An exercise machine moves each finger by its nail. This part couples a nail to the machine's push rod, and lets go before the finger is hurt.

Requirements, measured from the top of the nail's padding:
- Rod end: a 5 mm ball behind a 3 mm neck, on a 5 mm stem. Ball centre 7.5 mm up, over the middle of the nail.
- The nail tilts up to 100° either way against the rod in the finger's plane, and 8° sideways.
- Normal force up to 6.3 N, push or pull. Release at about 12 N in any direction, and never above 15 N.
- The ball goes back in by hand, again and again.
- Nail: about 8 mm in radius, with 1 mm of padding.
- An adhesive bandage, 17 mm wide, goes over the part and round the fingertip.

We need 4,000 a year. Worn on the skin, no sharp edges.

Holding and releasing are both a matter of spring, so I let two ears grip the ball and mould them in one piece with the saddle. Polycarbonate bends far and returns.

The saddle is 18 by 11 mm and 1.5 mm thick, curved to 9 mm for nail and padding. The ears are 1.8 mm thick and rise from its middle, so a pull lifts the nail evenly and the bandage can hold the saddle down ahead and behind. The stem meets the saddle's end only at about 110°.

Left square, the edge under the saddle's long sides would be as keen as 52°, right beside the skin. The saddle's rim and the ears' edges therefore all have a 0.5 mm radius, except the inner rims of the holes, which grip the ball.

The ball sits in two 2.4 mm holes. The ears are moulded 0.2 mm too close, so they always press on it. An ear is stiffer toward its root, which would make a push hold harder than a pull. Each ear therefore leans in by 8° to a 0.25 mm lip above the ball's centre. I expect release near 12 N, but scatter between mouldings may spread it from 9 to 16 N, so the 15 N limit is not yet safe and has to be tested.

In two directions the clip does not let go at all. Pushed straight at the nail, the ball leaves its holes but lands on the saddle after 7.5 - 2.5 - 1.5 = 3.5 mm, and the rod then pushes on without limit. Pushed across the finger, the ball only beds deeper into one ear's hole. Other ears would not cure this: the nail itself is in the way of the one push, and an ear in the way of the other. A limit on the motor would not be enough either, because a cramped finger can push against a rod that stands still.

I am therefore asking the machine's designer for a breakaway joint behind each rod. In these two directions it has to hold 6.3 N, give way at about 12 N and never above 15 N, and let the rod swing clear. Ball, neck and stem stay as they are, and so does the clip's grip. Until the machine has that joint, the 15 N limit is not met in these two directions, and nobody should wear the clip on it.

The model, in build123d:

```python
"""Finger clip. Zero is over the fingertip, on the pad. The saddle lies along the nail, and two springy ears rise from its middle."""

import math
from build123d import *

RIB_DRAFT = 0.55
BALL_D = 5.0
NAIL_R = 9
NAIL_CLIP = (18, 11)
NAIL_WALL = 1.5
EAR_X, EAR_Z, EAR_T, EAR_R, EAR_FOOT, EAR_HOLE, EAR_NIP = -10, 7.5, 1.8, 3.2, 7.6, 2.4, 0.2  # the ears are moulded this much too close, and press on the ball with 4 N
EAR_ROOT_R, EAR_LEAN, EAR_LIP = 0.6, 8, 0.25  # across its hole each ear leans in to a lip, which holds a pull as firmly as the stiffer root holds a push
EDGE_R, EAR_BEND_R = 0.5, 5  # no sharp edges near the skin; the ears' inner faces bend gently, so that the rounding of their edges runs through


def slope(angle):
    return math.tan(math.radians(angle))


def polar(radius, angle, centre=(0, 0)):
    return (centre[0] + radius * math.cos(math.radians(angle)), centre[1] + radius * math.sin(math.radians(angle)))


def headings(wheels):
    """Directions of the straights of a belt round wheels (u, v, radius); a positive radius turns it to the left."""
    spans = [(b[0] - a[0], b[1] - a[1], b[2] - a[2]) for a, b in zip(wheels, wheels[1:])]
    return [math.degrees(math.atan2(dv, du) - math.asin(min(max(dr / math.hypot(du, dv), -1), 1))) for du, dv, dr in spans]


def belt(wheels, left=0.0):
    """That belt, shifted to its left: a straight is (start, end), an arc (centre, radius, first heading, turn)."""
    ways, runs = headings(wheels), []
    for k, way in enumerate(ways):
        a, b = wheels[k], wheels[k + 1]
        if k:
            turn = (way - ways[k - 1]) % 360 if a[2] > 0 else -((ways[k - 1] - way) % 360)
            runs.append((a[:2], a[2] - left, ways[k - 1], turn))
        runs.append((polar(a[2] - left, way - 90, a), polar(b[2] - left, way - 90, b)))
    return runs


def along(run, share):
    if len(run) == 2:
        return tuple(a + (b - a) * share for a, b in zip(*run))
    return polar(run[1], run[2] + run[3] * share - 90, run[0])


def run_length(run):
    return math.dist(*run) if len(run) == 2 else abs(run[1] * math.radians(run[3]))


def run_edges(runs):
    ends = [[(*along(run, share), 0) for share in (0, 0.5, 1)] for run in runs if run_length(run) > 1e-4]
    kinds = [len(run) for run in runs if run_length(run) > 1e-4]
    return [Edge.make_line(a, b) if kind == 2 else Edge.make_three_point_arc(a, middle, b) for (a, middle, b), kind in zip(ends, kinds)]


def outline(corners):
    """A polygon of corners (u, v, radius)."""
    face = Face(Wire.make_polygon([corner[:2] for corner in corners]))
    for u, v, radius in corners:
        if radius:
            face = face.fillet_2d(radius, [face.vertices().sort_by_distance((u, v, 0))[0]])
    return face if face.normal_at().Z > 0 else -face


def nail_round(radius):
    return Solid.make_cylinder(radius, 4 * NAIL_CLIP[0], Plane((EAR_X - 2 * NAIL_CLIP[0], 0, -NAIL_R), x_dir=(0, 0, -1), z_dir=(1, 0, 0)))


EAR_GAP = math.sqrt(BALL_D ** 2 - EAR_HOLE ** 2) - EAR_NIP  # at the holes' height
EAR_HOLE_Z, EAR_OUTSIDE = EAR_Z + EAR_GAP / 2 * EAR_LIP / EAR_HOLE, (EAR_GAP + EAR_LIP) / 2 + EAR_T  # the leaning holes centre the ball below them

draft, top, ramp = slope(RIB_DRAFT), EAR_Z + EAR_R + 1, EAR_LIP / slope(EAR_LEAN)
flank = [(EAR_X + EAR_FOOT / 2, 0, 0), (EAR_X, EAR_Z, EAR_R), (EAR_X - EAR_FOOT / 2, 0, 0)]
hollow, lip = [((EAR_GAP - end * EAR_LIP) / 2, EAR_HOLE_Z + end * ramp / 2) for end in (-1, 1)]
inside = [(hollow[0] - hollow[1] * draft, 0), hollow, lip, (lip[0] + (top - lip[1]) * draft, top)]
outside = [(EAR_OUTSIDE - (z - EAR_Z / 2) * draft, z) for z in (top, 0)]
with BuildPart() as ears:
    with BuildSketch(Plane.XZ):
        add(Face(Wire([*run_edges(belt(flank)), Edge.make_line(flank[-1], flank[0])])))
        with Locations((EAR_X, EAR_HOLE_Z)):
            Circle(EAR_HOLE / 2, mode=Mode.SUBTRACT)
    extrude(amount=NAIL_CLIP[1], both=True)
    with BuildSketch(Plane.YZ):
        for side in (-1, 1):
            add(outline([(side * y, z, EAR_BEND_R if (y, z) in (hollow, lip) else 0) for y, z in inside + outside]))
    extrude(amount=-2 * NAIL_CLIP[0], mode=Mode.INTERSECT)
    # All the ears' edges are rounded but the holes' inner rims, which lie close round the ball and grip it
    rims = ears.edges().filter_by(Axis.X, reverse=True).filter_by(Axis.Y, reverse=True)
    fillet([edge for edge in rims if (edge @ 0.5 - Vector(EAR_X, 0, EAR_Z)).length > 0.6 * BALL_D], EDGE_R)
with BuildPart() as clip:
    with BuildSketch(Plane.XY.offset(2 * NAIL_WALL)):
        with Locations((EAR_X, 0)):
            RectangleRounded(*NAIL_CLIP, 2)
    extrude(amount=-NAIL_R)
    add(nail_round(NAIL_R + NAIL_WALL), mode=Mode.INTERSECT)
    add(nail_round(NAIL_R), mode=Mode.SUBTRACT)
    fillet(clip.edges().filter_by(Axis.Z, reverse=True), EDGE_R)  # the saddle's rim, above and below
    add(ears.part)
    fillet([clip.edges().sort_by_distance((EAR_X, side * hollow[0], NAIL_WALL))[0] for side in (-1, 1)], EAR_ROOT_R)  # it runs on round each ear's foot

result = clip.part
```
